- Job: the piston of a cylinder that relieves a robot's shoulder. Oil presses on its rod side with 125 to 245 bar; the other side is open to air.
- Barrel: steel, ground bore of 57.15 mm. The stroke leaves room for a piston up to 30 mm long.
- Rod: a 24 mm stud, M20 × 1.5, with a relief at its shoulder, 3 mm long and 17.6 mm across. An O-ring of 17.3 × 2.2 mm lies in that relief. The shoulder is about 30 mm across and bears on the piston.
- Piston seal: 57.15 mm outside, 48.35 bore, 5 mm wide.
- Pull on the rod: up to 43 kN, changing with every move, three shifts a day.
- A bush in the cylinder's head guides the rod; the piston guides its inner end and must not score the barrel.
- It is screwed on with thread adhesive, from the open side.

Volume: 300 a year.

Steel on steel would score the barrel, and a guide ring would need length. Ductile iron runs well in a steel bore by itself, so the piston needs only its one seal. It is turned from continuous-cast bar.

It is 57.05 mm across, 0.1 under the barrel, and 24 mm long, the same as the rod's stud. One groove, 6 mm wide with a 48.35 mm root, lies near the middle. That leaves a guiding land of 9 mm on each side of the seal.

The M20 × 1.5 thread runs for about 20 mm, a full diameter. It carries more than the rod's 43 kN: oil also gets between the shoulder and the piston, as far as the O-ring. At 245 bar, on the area between 21.1 and 57.15 mm across, it pushes the piston with 54 kN. That shears the iron's thread with about 60 MPa, which it bears easily. Oil could creep along the thread to the open side. So at the rod's shoulder a counterbore of 21.1 mm, 3 deep, squeezes the O-ring against the rod's relief.

The outside must stay unmarked when the piston is tightened. Two 6 mm holes, 6 deep, on a 35 mm circle in the rear face take a pin spanner. They end short of the seal's groove.

CAD program (build123d, mm):

```python
"""Piston."""

import math
from typing import NamedTuple
from build123d import *

LEAD_IN = 0.8
CYLINDER = (69.85, 57.15)
PISTON_LENGTH = 24
ROD_THREAD, ROD_RING = (20, 1.5), (17.3, 2.2, 21.1, 3)  # O-ring in the thread's relief: bore, cord, and its counterbore in the piston
X = Vector(1, 0, 0)
Z = Vector(0, 0, 1)


def facing(origin, way, x=None):
    """A plane at origin that looks along way. Its x is the frame's x, or z if it looks along x."""
    return Plane(tuple(origin), x or (Z if abs(Vector(way).X) > 0.999 else X), way)


def polar(r, angle):
    return r * math.cos(math.radians(angle)), r * math.sin(math.radians(angle))


def circle_of(pcd, count, start=0.0, skip=()):
    return [polar(pcd / 2, start + 360 * k / count) for k in range(count) if k not in skip]


def outline(points, radius=0):
    """A face through corners, rounded by radius."""
    turn = sum(a[0] * b[1] - a[1] * b[0] for a, b in zip(points, [*points[1:], points[0]]))
    with BuildSketch(mode=Mode.PRIVATE) as sketch:
        Polygon(*(points if turn > 0 else points[::-1]), align=None)
        if radius:
            fillet(sketch.vertices(), radius)
    return sketch.face()


def rounded(length, width, radius):
    with BuildSketch(mode=Mode.PRIVATE) as sketch:
        SlotOverall(length, width) if 2 * radius == width else RectangleRounded(length, width, radius)
    return sketch.face()


def prism(plane, face, start, end):
    return Solid.extrude(plane.offset(start) * face, plane.z_dir * (end - start))


def spun(profile, plane=Plane.XY):
    """A solid of revolution about the plane's z, from corners (radius, z)."""
    return plane * Solid.revolve(Face(Wire.make_polygon([(r, 0, z) for r, z in profile])), 360, Axis.Z)


def stepped(start, *steps, edge=0.5):
    """Corners (radius, z) of a turned contour from steps (diameter, up to z). Its outer corners are chamfered by edge; a negative edge makes it a bore."""
    corners, radii = [], [d / 2 for d, _ in steps]
    for k, (r, z0, z1) in enumerate(zip(radii, [start, *(z for _, z in steps)], (z for _, z in steps))):
        for z, other, way in ((z0, k - 1, 1), (z1, k + 1, -1)):
            drop = (r - radii[other]) * math.copysign(1, edge) if 0 <= other < len(radii) else 9
            c = min(abs(edge), max(drop, 0) / 3)
            corners += [(r - math.copysign(c, edge), z), (r, z + way * c)][::way] if c else [(r, z)]
    return corners


def turned(outer, inner=None):
    """Revolves an outer and an inner contour, both with z rising, into the part that is being built."""
    back = inner[::-1] if inner else [(0, outer[-1][1]), (0, outer[0][1])]
    revolve(Plane.XZ * outline([*outer, *back]), Axis.Z)


class Holes(NamedTuple):
    """Like holes in a plane that looks out of the metal."""

    kind: str  # drill, tap, ream; face and bore (flat bottom); seat (a bore to H7, with a lead-in)
    plane: Plane
    points: list
    d: float
    depth: float
    inside: float = 0  # a face or bore has no metal inside this diameter
    pitch: float = 0
    through: bool = False
    spare: float = 3  # a blind thread is drilled so many pitches deeper

    @property
    def core(self):
        """The drill that goes first, and how deep its full diameter goes."""
        if self.kind == "tap":
            return round(self.d - self.pitch + 0.01, 1), self.depth + (1 if self.through else self.spare * self.pitch)
        if self.kind == "ream":
            return round(self.d - (0.3 if self.d < 13 else 0.5), 1), self.depth + 2
        return self.d, self.depth


def drilled(plane, points, d, depth):
    return Holes("drill", plane, points, d, depth)


class Recess(NamedTuple):
    """A milled pocket with round corners; its length runs along the plane's x."""

    plane: Plane
    length: float
    width: float
    radius: float
    depth: float


def places(holes, lift=0.0, frame=Location()):
    return [frame * holes.plane.location * Pos(u, v, lift) for u, v in holes.points]


def sink(*groups):
    """Cuts holes and recesses into the part that is being built."""
    tools = []
    for h in groups:
        if isinstance(h, Recess):
            tools.append(prism(h.plane, rounded(h.length, h.width, h.radius), 0.5, -h.depth))
            continue
        r, (core, deep) = h.d / 2, h.core
        if h.kind in ("drill", "tap", "ream"):
            step = [(r, -h.depth), (core / 2, -h.depth)] if core != h.d else []
            profile = [(r, 0), *step, (core / 2, -deep), (0, -deep - core / 2 * math.tan(math.radians(20)))]
        else:
            profile = [*([(r + LEAD_IN, 0), (r, -LEAD_IN)] if h.kind == "seat" else [(r, 0)]), (r, -h.depth), (0, -h.depth)]
        tool = spun([(0, 0.5), (profile[0][0], 0.5), *profile])
        tools += [place * tool for place in places(h)]
    add(tools, mode=Mode.SUBTRACT)


def level(z, way=1, x=0, y=0):
    return facing((x, y, z), Z * way)


def ring_groove(contour, z, width, root):
    k = next(i for i, (_, at) in enumerate(contour) if at > z)
    return [*contour[:k], (contour[k][0], z), (root / 2, z), (root / 2, z + width), (contour[k][0], z + width), *contour[k:]]


def plain(outer, inner=None, *cuts):
    """A turned piece with its holes and keyways."""
    with BuildPart() as piece:
        turned(outer, inner)
        if cuts:
            sink(*cuts)
    return piece.part


PISTON_RING = (9, 6, 48.35)  # groove of the piston seal


def piston_bore(d):
    """The thread, at the diameter d, between its countersink and the O-ring's seat."""
    mouth, seat_radius, floor = ROD_THREAD[0] / 2 + 0.3, ROD_RING[2] / 2, PISTON_LENGTH - ROD_RING[3]
    return [(mouth, 0), (d / 2, mouth - d / 2), (d / 2, floor - seat_radius + d / 2), (seat_radius, floor), (seat_radius, PISTON_LENGTH - 0.5), (seat_radius + 0.5, PISTON_LENGTH)]


PISTON_SHAPE = ring_groove(stepped(0, (CYLINDER[1] - 0.1, PISTON_LENGTH)), *PISTON_RING), piston_bore(ROD_THREAD[0])
PISTON_HOLES = drilled(level(0, -1), circle_of(35, 2), 6, 6)  # for a pin spanner

result = plain(*PISTON_SHAPE, PISTON_HOLES)
```
